We need the right forearm and fist of a posable toy robot, 100,000 a year. It bends 120 degrees forward on the upper arm and must hold a 5 g accessory about 32 mm from the elbow, roughly 2 N mm. Sizes are from the elbow's axis, and outward from the shoulder's centre. The upper arm ends in an ABS ring, 11 mm across, from 0.3 to 5.9 mm outward; its bore is 4.8 mm over the inner 1.1 mm and widens to 5.4 at the outer face. A shelf 5.1 mm above the axis, reaching 6.3 mm behind it and from 4.9 to 8.1 outward, can stop the straight arm. When the toy is a car, a loose door plugs onto the elbow: it has a 4.7 mm hole on the same axis, starting 10.9 mm outward. The accessory's round grip springs out to 4.9 mm at its tip and wants a 4.6 mm hole.

The elbow should snap together and then brake itself, so the forearm carries a split peg that passes inward through the ring. Its two prongs are set 0.12 mm outward and press on the bore near their tips; I estimate 3.6 N each, or 2 x 3.6 x 0.35 x 2.4 = 6 N mm against 2. Barbs of 0.5 mm keep it in.

Prongs as short as the ring would be too stiff. Their root is sunk 1.2 mm into the lug, and the slit widens from 1.3 mm at the root to 2.2 at the tip. They bend more for the same stress.

The lug is 10 mm across with one square corner, which meets the shelf when the arm is straight. A 4.4 mm stub on its outer side, out to 13 mm, takes the door.

ABS is moulded front to back, parted through the peg's axis, so no slide is needed. The fist's hole is 4.6 mm, runs the same way and is chamfered at both ends. A pocket from behind keeps the thick forearm from sinking.

The model, in CadQuery:

```python
"""Right forearm."""

import math
import cadquery as cq


def rect(across, up):
    """The outline between two values of each coordinate."""
    return [(across[0], up[0]), (across[1], up[0]), (across[1], up[1]), (across[0], up[1])]


DRAFT = 1
SLIGHT = 0.6
GAP = 0.2
LEAD_IN = 0.3  # chamfer of pins and bores
CLEAR = 60  # a cut that goes right through
ELBOW_PEG = (4.8, 0.12, 0.5, 4)  # diameter, spread, barb, width
BARB_LENGTH, BARB_LAND, BARB_RAMP = 2.4, 0.6, 1.1
GRIP_D = 4.6  # hole of the fist
ELBOW_RING = (0.3, 5.9)
ELBOW_STOP = (5.1, 6.3)  # of the straight arm: above the elbow's axis, and its reach behind it
LUG, LUG_D, STUB = (6.1, 10), 10, (4.4, 13)  # x of the faces of the lug; the stub takes the door: diameter, x of its end
ELBOW_GROOVE, ELBOW_CROWN, ELBOW_SLIT = (7.3, 6.8), 4.4, (1.3, 2.3)  # the peg stands in a groove: x of its floor, width; across the peg's crowns; its slit at the root and 1 mm past the tip
FOREARM = [(3.6, -7), (6.2, -6.3), (6.2, -4.2), (9.9, -4.2), (11.6, -16), (11.9, -25.3), (9.2, -34.2), (4.7, -35.6), (1.4, -32.9), (1.1, -29.5),
           (2.2, -27.5), (5.5, -26.3), (5.8, -22.3), (3.6, -21), (1.2, -17.5), (1.3, -10)]
FOREARM_FRONT, FOREARM_BACK = -2.6, 3.3
FOREARM_RELIEF = {
    "louvre plate": ([(1.5, -10.1), (3.7, -7.2), (6.7, -6.4), (6.9, -12.2), (4.6, -15.4), (1.4, -17.2)], -2.5, -4.4, 15),
    "frame": ([(7.1, -4.9), (9.9, -5.4), (11.4, -14.8), (7.1, -12.6)], -2.5, -4.4, 15),
    "slanted rib": ([(4.8, -15.3), (7, -12.9), (11.4, -15.2), (11.5, -16.3), (7, -15.4)], -2.5, -4, 8),
    "cuff": ([(3.2, -16.4), (4.6, -15.5), (11.5, -16.7), (11.8, -24.4), (9.8, -22.6), (3.7, -20.8)], -2.5, -4.2, 14),
    "boss of the cuff": ([(4.7, -16.6), (10.6, -17.6), (10.6, -22), (4.9, -20.2)], -4.1, -4.8, 50),
    "guard": ([(10.1, -23.4), (11.8, -25.3), (9.1, -34), (7.8, -33.4), (10.1, -26.5)], -2.5, -3.9, 14),
    "inner tendon": (rect((6.1, 7), (-26.6, -22)), -2.5, -3.2, 10),
    "outer tendon": (rect((7.5, 8.4), (-26.6, -22.4)), -2.5, -3.2, 10),
    "knuckles": ([(2.6, -27.6), (5.6, -26.5), (9.7, -25.7), (9.6, -26.8), (5.6, -27.5), (3, -28.3)], -2.5, -3.5, 10),
    "fingers": ([(6.2, -27.9), (9.4, -27.3), (9, -28.6), (7.2, -28.9)], -2.5, -3.5, 15),
    "fist": ([(1.3, -29.6), (3, -28.5), (5.6, -28), (8.4, -29.6), (7.5, -34.4), (4.7, -35.4), (1.6, -32.8)], -2.5, -3.3, 15),
}
FOREARM_LOUVRES = ([(2.3, -10.3), (5.8, -8.1), (5.9, -9.2), (2.3, -11.5)], 3, 2.1, -3.4)  # outline, count, pitch, floor
FRAME_WINDOW = ([(8.1, -6.8), (9.2, -7.2), (10.1, -12.8), (8.1, -11.7)], -3.6)
FIST = (4.9, -31.5)
FOREARM_POCKET = ([(4.4, -8.3), (7.7, -7.5), (8.9, -7.5), (10.2, -16), (10.5, -25), (9.5, -27.8), (7.1, -27), (7.3, -21.4), (4.6, -19.8), (2.7, -17), (2.8, -10.5)], -0.8)


def span(width, middle=0):
    return middle - width / 2, middle + width / 2


def polar(centre, radius, angle):
    return centre[0] + radius * math.cos(math.radians(angle)), centre[1] + radius * math.sin(math.radians(angle))


def belt(*circles):
    """A cutter along y round two circles, each a centre and a radius."""
    (a, ra), (b, rb) = circles
    way, spread = math.degrees(math.atan2(b[1] - a[1], b[0] - a[0])), math.degrees(math.acos((ra - rb) / math.dist(a, b)))
    return (
        cq.Workplane("XZ")
        .moveTo(*polar(a, ra, way + spread))
        .threePointArc(polar(a, ra, way + 180), polar(a, ra, way - spread))
        .lineTo(*polar(b, rb, way - spread))
        .threePointArc(polar(b, rb, way), polar(b, rb, way + spread))
        .close()
        .extrude(CLEAR / 2, both=True)
    )


def inset(corners, distance):
    """An outline moved inwards, with its corners kept sharp."""
    area = sum(a[0] * b[1] - b[0] * a[1] for a, b in zip(corners, corners[1:] + corners[:1]))
    side = math.copysign(1, area)
    moved = []
    for i, (x, z) in enumerate(corners):
        before, after = corners[i - 1], corners[(i + 1) % len(corners)]
        l1, l2 = math.dist(before, (x, z)), math.dist((x, z), after)
        n1 = (-side * (z - before[1]) / l1, side * (x - before[0]) / l1)
        n2 = (-side * (after[1] - z) / l2, side * (after[0] - x) / l2)
        k = distance / (1 + n1[0] * n2[0] + n1[1] * n2[1])
        moved.append((x + k * (n1[0] + n2[0]), z + k * (n1[1] + n2[1])))
    return moved


def prism(corners, start, end, slope=DRAFT):
    """An outline across y, extruded from start to end and narrowing by slope on the way."""
    narrow = inset(corners, abs(end - start) * math.tan(math.radians(slope)))
    first = [cq.Vector(x, start, z) for x, z in corners]
    last = [cq.Vector(x, end, z) for x, z in narrow]
    loops = [first, last]
    for i in range(len(first)):
        loops.append([first[i - 1], first[i], last[i], last[i - 1]])
    faces = [cq.Face.makeFromWires(cq.Wire.makePolygon(loop, close=True)) for loop in loops]
    return cq.Solid.makeSolid(cq.Shell.makeShell(faces))


def slab(corners, parting, first, last, slope=DRAFT):
    """A pad with draft both ways from the mould's parting."""
    return cq.Workplane(obj=prism(corners, parting, first, slope)).union(
        cq.Workplane(obj=prism(corners, parting, last, slope))
    )


def cone(centre, diameter, start, end, slope):
    """A disc across y, extruded from start to end and narrowing by slope on the way."""
    height = abs(end - start)
    return cq.Solid.makeCone(
        diameter / 2,
        diameter / 2 - height * math.tan(math.radians(slope)),
        height,
        cq.Vector(centre[0], start, centre[1]),
        cq.Vector(0, math.copysign(1, end - start), 0),
    )


def make_elbow_peg():
    """A snap peg along x, slit along y, with a barb on each half."""
    diameter, spread, barb, width = ELBOW_PEG
    root, crown, catch = ELBOW_GROOVE[0], ELBOW_CROWN / 2, ELBOW_RING[0] - GAP
    r, base, land, tip = diameter / 2, root + GAP, catch - BARB_LAND, catch - BARB_LENGTH
    wide = width / 2 + (base - tip) * math.tan(math.radians(SLIGHT))
    shaft = cq.Workplane("YZ", origin=(catch, 0, spread)).circle(r).extrude(base - catch)
    head = (
        cq.Workplane("XZ", origin=(0, 0, barb))
        .polyline([(catch, 0), (catch, r), (land, r), (tip, r - BARB_RAMP), (tip, 0)])
        .close()
        .revolve(360, (0, 0, 0), (1, 0, 0))
    )
    flanks = (
        cq.Workplane("XY")
        .polyline([(tip, -width / 2), (base, -wide), (base, wide), (tip, width / 2)])
        .close()
        .extrude(CLEAR)
    )
    above_crown = (
        cq.Workplane("XY")
        .box(root - catch, CLEAR, LUG_D - crown, centered=(False, True, False))
        .translate((catch, 0, crown))
        .edges(">X and <Z")
        .fillet(0.6)
    )
    slit = belt(((root - ELBOW_SLIT[0] / 2, 0), ELBOW_SLIT[0] / 2), ((tip - 1, 0), ELBOW_SLIT[1] / 2))
    return shaft.union(head).intersect(flanks).cut(above_crown).mirror("XY", union=True).cut(slit)


def make_left_forearm():
    """Forearm and fist. The elbow's axis is x."""
    forearm = slab(FOREARM, 0, FOREARM_FRONT, FOREARM_BACK)
    for relief in FOREARM_RELIEF.values():
        forearm = forearm.union(cq.Workplane(obj=prism(*relief)))
    louvre, count, pitch, floor = FOREARM_LOUVRES
    for k in range(count):
        lowered = [(x, z - k * pitch) for x, z in louvre]
        forearm = forearm.cut(cq.Workplane(obj=prism(lowered, FOREARM_RELIEF["louvre plate"][2], floor, 8)))
    forearm = forearm.cut(cq.Workplane(obj=prism(FRAME_WINDOW[0], FOREARM_RELIEF["frame"][2], FRAME_WINDOW[1], 20)))

    # The lug, whose square corner stops the straight arm; the elbow's peg; the stub for the door
    stop = (
        cq.Workplane("YZ")
        .polyline([(0, 0), polar((0, 0), LUG_D / 2, -12), (ELBOW_STOP[1], LUG_D / 2 - 0.07), (0, LUG_D / 2)])
        .close()
        .extrude(CLEAR / 2)
    )
    lug = (
        cq.Workplane("YZ")
        .circle(LUG_D / 2)
        .extrude(CLEAR / 2)
        .union(stop)
        .intersect(slab(rect(LUG, span(2 * CLEAR)), 0, *span(16), SLIGHT))
    )
    root, groove = ELBOW_GROOVE
    channel = (
        cq.Workplane("XY")
        .box(root - LUG[0] + 1, CLEAR, groove, centered=(False, True, True))
        .translate((LUG[0] - 1, 0, 0))
        .edges("|Y and >X")
        .fillet(0.5)
    )
    stub = (
        cq.Workplane("YZ", origin=(LUG[1] - GAP, 0, 0))
        .circle(STUB[0] / 2)
        .extrude(STUB[1] - LUG[1] + GAP)
        .faces(">X")
        .chamfer(LEAD_IN)
    )
    forearm = forearm.union(lug).cut(channel).union(make_elbow_peg()).union(stub)

    for end in span(10):
        forearm = forearm.cut(cq.Workplane(obj=cone(FIST, GRIP_D, 0, end, -SLIGHT)))
    for face, way in ((FOREARM_RELIEF["fist"][2], 1), (FOREARM_BACK, -1)):
        forearm = forearm.cut(cq.Workplane(obj=cone(FIST, GRIP_D + 2 * LEAD_IN, face, face + way * 2 * LEAD_IN, 30)))
    return forearm.cut(cq.Workplane(obj=prism(FOREARM_POCKET[0], FOREARM_BACK, FOREARM_POCKET[1])))


result = make_left_forearm().mirror("YZ")
```
